- Job: connect the two main beams of a vacuum gripper under its mounting plate, and keep the beams from rolling outward.
- Datum: centre of the plate's underside, x along the beams, z up.
- Beams: aluminium box tubes, inner faces at y ±180, reaching from 34 mm above the datum to 146 mm below it.
- Plate: 330 mm along x, 360 mm along y; one tie on each side, centred at x ±125.
- Clear space: the plate's screws sit on a 125 mm circle with 20 mm washers, and a key must reach them from below.
- Load: half of 180 kg on each beam, 883 N, hanging 131 mm outside the ends of the ties.
- All joints are welded and stay closed afterwards.
- Quantity: 80 a year, for indoor use.

Each beam tries to roll with 883 x 0.131 = 116 N m, shared by two ties. A closed tube resists that and can be welded to the beam on three sides of each end, and to the plate along its top. It is 6061-T6, so that it welds to aluminium beams and plate, and needs only sawing to 360 mm and one drilled hole.

The section is 60 x 100 x 4 mm, standing upright. Bending is 58 N m over 30,500 mm³, with the corners' radii counted, or 1.9 MPa, so strength does not set the size. The 100 mm height spreads the joint over more than half of the beam's side.

The 60 mm width fits between two limits. Outside, it leaves 10 mm of plate for a weld. Inside, it starts 95 mm from the middle, while the washers end at 72.5 mm, which leaves room for a key.

Both ends are welded shut, so a 5 mm hole in the underside lets the hot air out.

CAD program (build123d, mm):

```python
"""Beam tie, drawn about its own middle, with z along its length and y up.

On the gripper its length runs along the brief's y, and its middle lies 50 below the plate's underside, at x 125 or -125.
"""

from types import SimpleNamespace as Sizes
from build123d import *

LEAD_IN = 1
BEAM = (80, 180, 4)
BEAM_Y = 220
TIE = (60, 100, 4)
ADD = Mode.ADD
CUT = Mode.SUBTRACT
X = Vector(1, 0, 0)
Y = Vector(0, 1, 0)


def facing(normal, x=0, y=0, z=0, across=None):
    """A work plane that looks along normal."""
    return Plane((x, y, z), across or (Y if abs(normal.X) > 0.99 else X), normal)


def outline(corners):
    """A sketch through corners (x, y) or (x, y, radius)."""
    with BuildSketch() as sketch:
        Polygon(*[c[:2] for c in corners], align=None)
        for x, y, radius in (c for c in corners if len(c) > 2):
            fillet(sketch.vertices().sort_by_distance((x, y, 0))[0], radius)
    return sketch.sketch


def oblong(xs, ys, radius=0):
    return outline([(x, y, radius) if radius else (x, y) for x, y in ((xs[0], ys[0]), (xs[1], ys[0]), (xs[1], ys[1]), (xs[0], ys[1]))])


def centred(size):
    return -size / 2, size / 2


def prism(sketch, span, plane=Plane.XY, mode=ADD, taper=0, edge=0):
    """Extrudes a sketch between two heights over a plane; edge rounds both rims."""
    solid = extrude(plane.offset(span[0]) * sketch, span[1] - span[0], dir=plane.z_dir, taper=taper, mode=Mode.PRIVATE).solid()
    if edge:
        rims = solid.edges().group_by(Axis(plane.origin, plane.z_dir))
        solid = solid.fillet(edge, rims[0] + rims[-1])
    add(solid, mode=mode)


def spun(profile, plane=Plane.XY, mode=ADD):
    """Revolves corners (radius, height) about the plane's normal."""
    revolve(plane.location * (Plane.XZ * outline(profile)), Axis(plane.origin, plane.z_dir), mode=mode)


def drilled(plane, points, d, depth, blind=False, seat=None, sink=0, ream=False, above=0):
    """Plain holes; seat: diameter and depth of a counterbore; sink: diameter of a countersink; above: metal over the plane."""
    return Sizes(kind="hole", plane=plane, points=points, d=d, depth=depth, blind=blind, seat=seat, sink=sink, ream=ream, above=above, tap=0)


def cutter(f):
    """The room that one feature takes out."""
    with BuildPart(mode=Mode.PRIVATE) as room:
        if f.kind == "pocket":
            prism(oblong(centred(f.width), centred(f.height), f.corner), (f.floor, f.top))
        elif f.kind == "bore":
            mouth = [(f.d / 2, f.top - LEAD_IN), (f.d / 2 + LEAD_IN, f.top)] if f.fit else [(f.d / 2, f.top)]
            spun([(0, f.floor), (f.d / 2, f.floor), *mouth, (0, f.top)])
        else:
            r = (f.tap or f.d) / 2
            mouth = [(r, f.above)]
            if f.seat:
                mouth = [(f.seat[0] / 2, f.above), (f.seat[0] / 2, -f.seat[1]), (r, -f.seat[1])]
            if f.sink:
                mouth = [(f.sink / 2, 0), (r, r - f.sink / 2)]
            step = [(r, -f.thread), (f.d / 2, -f.thread)] if f.tap and f.blind else []
            end = [(f.d / 2, -f.depth), (0, -f.depth - 0.3 * f.d)] if f.blind else [(r, -f.depth), (0, -f.depth)]
            spun([(0, f.above), *mouth, *step, *end])
    return room.part


def spots(f, height=0):
    """Where a feature's holes lie."""
    return [f.plane.location * Pos(x, y, height) for x, y in f.points]


def machine(features):
    rooms = [(cutter(f).solid(), spots(f)) for f in features.values()]
    add([room.moved(at) for room, places in rooms for at in places], mode=CUT)


def vent(section):
    return {"vent": drilled(facing(-Y, y=-section[1] / 2), [(0, 0)], 5, section[2])}  # for welding


TIE_LENGTH = 2 * BEAM_Y - BEAM[0]
section = TIE
length = TIE_LENGTH
features = vent(TIE)

width, height, wall = section
with BuildPart() as part:
    with BuildSketch(Plane.XY.offset(-length / 2)):
        RectangleRounded(width, height, 2 * wall)
        RectangleRounded(width - 2 * wall, height - 2 * wall, wall, mode=CUT)
    extrude(amount=length)
    if features:
        machine(features)

result = part.part
```
